Front cover for a humanoid's lower leg, white and slim. Datum: the floor under the leg's middle; y back, z up. The knee axis is at z = 425, the ankle axis at y = 0, z = 62.

It fixes to the shin frame's sides with M3 threads: at x = ±25, y = -20, z = 370, and at x = ±23, y = -7, z = 107. Inside lie two drives, 68 mm across, centred at y = 4, z = 322 and at y = -12.5, z = 248; the upper one reaches x = -42, the lower one x = 42, and the 18 mm pilots on their axes 2 mm further. A calf cover meets it at y = 4. A separate black knee pad fills the front above z = 326. The thigh's fork turns on the knee axis inside the cover's top; its caps, 52 mm across, reach x = ±39.

The foot has a lug 22 mm wide whose top front corner is at y = -23, z = 59. It lifts with the toes by 30°, and the foot also rolls by 20° to each side, about an axis at z = 48.

Loads are knocks and handling only. Our machines take 350 mm at most. 60 a year, no moulds.

At 60 a year without moulds this is a print: PETG, which stands knocks, then painted white. The shell runs from z = 72 to 410, so at 338 mm it fits the machine in one piece.

The drives set the width. They reach x = ±42; a 2 mm wall with its outside at ±47 leaves 3 mm of air over their middle and 1 mm over the pilots. At the lower drive's front edge, where the shell curves in, a plain wall would leave only 0.1 mm. That is less than a print holds, and the shell could sit on the drive and not on its bosses. So the inside of the wall on the +x side has a recess 0.5 mm deep, from y = -50 to -40 and z = 230 to 266. It makes the air 0.6 mm, where a print may be 0.5 mm out, and about 1.7 mm of wall stays. Above and below them the shape draws in, down to 56 mm wide at the ankle. At the top it is still 86 mm wide, which leaves at least 1.5 mm of air over the caps of the thigh's fork.

Four 10 mm bosses grow from the wall to the frame's sides. Each has a 3 mm floor under a sunk M3 head, so the screws clamp solid plastic and not the thin wall. The rear edge stops 0.25 mm short of the seam.

With the toes up, the foot's lug rises to about z = 71, a millimetre below the shell's edge; with the foot rolled as well, its corner rises to about z = 73.5, past the edge. A notch 26 mm wide, up to z = 84, keeps them apart. The front above z = 326 is left open for the knee pad.

CAD program (CadQuery, mm):

```python
"""Shin shell."""

import math
import cadquery as cq

ANKLE_Z = 62
KNEE_Z = 425
CLEARANCE = {2: 2.4, 3: 3.4, 4: 4.5, 5: 5.5, 6: 6.6, 8: 9}
END_PLAY = 0.1
THROUGH = 600
SEAM = 0.5
BOSS_D = 10
BOSS_BORE = 6.5
BOSS_FLOOR = 3
SHIN_HALF = 25
SHIN_FRONT_BOSSES = ((-20, -55), (-7, -318))
ANKLE_CROSS = 12
ANKLE_EAR = 11
KNEE_PAD = ((-24, KNEE_Z), (-52, 326))
DRIVE_RECESS = 0.5  # into the wall's inside, at the lower drive's front edge
SHIN_ROWS = ((72, -28, 28, -26, 26, 4), (100, -29, 29, -32, 34, 3.8), (140, -32, 32, -44, 46, 3.6), (185, -43, 43, -57, 60, 4),
             (225, -47, 47, -64, 67, 4.6), (300, -47, 47, -64, 70, 5), (350, -47, 47, -60, 66, 4.8), (385, -44, 44, -56, 52, 4.6),
             (410, -43, 43, -50, 40, 4.6))
SHIN_SEAM = 4
SHIN_WALL = 2


def section(z, x0, x1, y0, y1, n, seam):
    """The front outline at height z, widest at y = seam. n: 2 an ellipse, 3 full, 6 nearly square."""
    x, half, deep = (x0 + x1) / 2, (x1 - x0) / 2, y0 - seam
    turns = [k * math.pi / 400 for k in range(401)]
    rise = [abs(math.sin(t)) ** (2 / n) if 0 < k < 400 else 0 for k, t in enumerate(turns)]
    fine = [cq.Vector(x + half * math.copysign(abs(math.cos(t)) ** (2 / n), math.cos(t)), seam + deep * r, z)
            for t, r in zip(turns, rise)]
    run = [0]
    for a, b in zip(fine, fine[1:]):
        run.append(run[-1] + (b - a).Length)
    points = [fine[0]]
    for k in range(1, 12):
        s = run[-1] * k / 12
        i = max(j for j, r in enumerate(run) if r <= s)
        points.append(fine[i] + (fine[i + 1] - fine[i]) * ((s - run[i]) / (run[i + 1] - run[i])))
    points.append(fine[-1])
    ways = [cq.Vector(0, way * math.copysign(run[-1] / 12, deep), 0) for way in (1, -1)]
    curve = cq.Edge.makeSpline(points, tangents=ways, parameters=[float(k) for k in range(13)], scale=False)
    return cq.Wire.assembleEdges([curve, cq.Edge.makeLine(fine[-1], fine[0])])


def even(rows, count=22):
    """Rows at even steps, on curves that pass through the given ones and never overshoot them."""
    steps = [math.hypot(b[0] - a[0], max(abs(v - u) for u, v in zip(a[1:5], b[1:5]))) for a, b in zip(rows, rows[1:])]
    rates = [[(v - u) / h for u, v in zip(a, b)] for a, b, h in zip(rows, rows[1:], steps)]
    slopes = [rates[0], *([2 * p * q / (p + q) if p * q > 0 else 0 for p, q in zip(a, b)] for a, b in zip(rates, rates[1:])), rates[-1]]
    out = []
    for i in range(count):
        s, k = i * sum(steps) / (count - 1), 0
        while k < len(steps) - 1 and s > steps[k]:
            s, k = s - steps[k], k + 1
        t, h = s / steps[k], steps[k]
        out.append([(1 + 2 * t) * (1 - t) ** 2 * a + t * (1 - t) ** 2 * h * p + t * t * (3 - 2 * t) * b + t * t * (t - 1) * h * q
                    for a, b, p, q in zip(rows[k], rows[k + 1], slopes[k], slopes[k + 1])])
    return out


def body(wall=0.0):
    """The smooth solid of the shin's front half; with wall, the room inside it."""
    rows = [list(r) for r in SHIN_ROWS]
    if wall:
        for k, row in enumerate(rows):
            below, above = SHIN_ROWS[max(k - 1, 0)], SHIN_ROWS[min(k + 1, len(rows) - 1)]
            for i in range(1, 5):
                row[i] += wall * math.hypot(1, (above[i] - below[i]) / (above[0] - below[0])) * (1 if i % 2 else -1)
        rows[0][0] -= 0.5
        rows[-1][0] += 0.5
    seam = SHIN_SEAM + (1 if wall else -SEAM / 2)
    return cq.Workplane(obj=cq.Solid.makeLoft([section(*row, seam) for row in even(rows)]))


def shin_half(z):
    return SHIN_HALF if z > -230 else ANKLE_CROSS + ANKLE_EAR - END_PLAY


def disc(post, diameter, depth, offset=0):
    """A cylinder that runs outward from a post."""
    return cq.Workplane(post).workplane(offset=offset).circle(diameter / 2).extrude(depth)


posts = [cq.Plane(origin=(s * math.ceil(shin_half(z)), y, KNEE_Z + z), xDir=(0, 1, 0), normal=(s, 0, 0))
         for s in (1, -1) for y, z in SHIN_FRONT_BOSSES]

# a cover of one wall, with a boss from each post out to the wall and a sunk M3 screw in it
room = body(SHIN_WALL)
for post in posts:
    room = room.cut(disc(post, BOSS_D, THROUGH))
part = body().cut(room)
for post in posts:
    part = part.cut(disc(post, BOSS_BORE, THROUGH, BOSS_FLOOR))
    part = part.cut(disc(post, CLEARANCE[3], BOSS_FLOOR))

(top_y, top_z), (foot_y, foot_z) = KNEE_PAD
knee_pad = (
    cq.Workplane("YZ", origin=(-THROUGH / 2, 0, 0))
    .polyline([(-80, top_z), (top_y, top_z), (foot_y, foot_z), (-80, foot_z)])
    .close()
    .extrude(THROUGH)
    .edges(cq.selectors.NearestToPointSelector((0, foot_y, foot_z)))
    .fillet(4)
)
part = part.cut(knee_pad)

ankle_window = (
    cq.Workplane("XZ", origin=(0, -10, ANKLE_Z + 11))
    .rect(26, 22)
    .extrude(40)
    .edges("|Y")
    .fillet(6)
)
part = part.cut(ankle_window)

# the recess follows the skin, so that the wall stays even
recess = body(SHIN_WALL - DRIVE_RECESS).intersect(
    cq.Workplane("XY", origin=(30, -50, 230)).box(30, 10, 36, centered=False)
)
result = part.cut(recess)
```
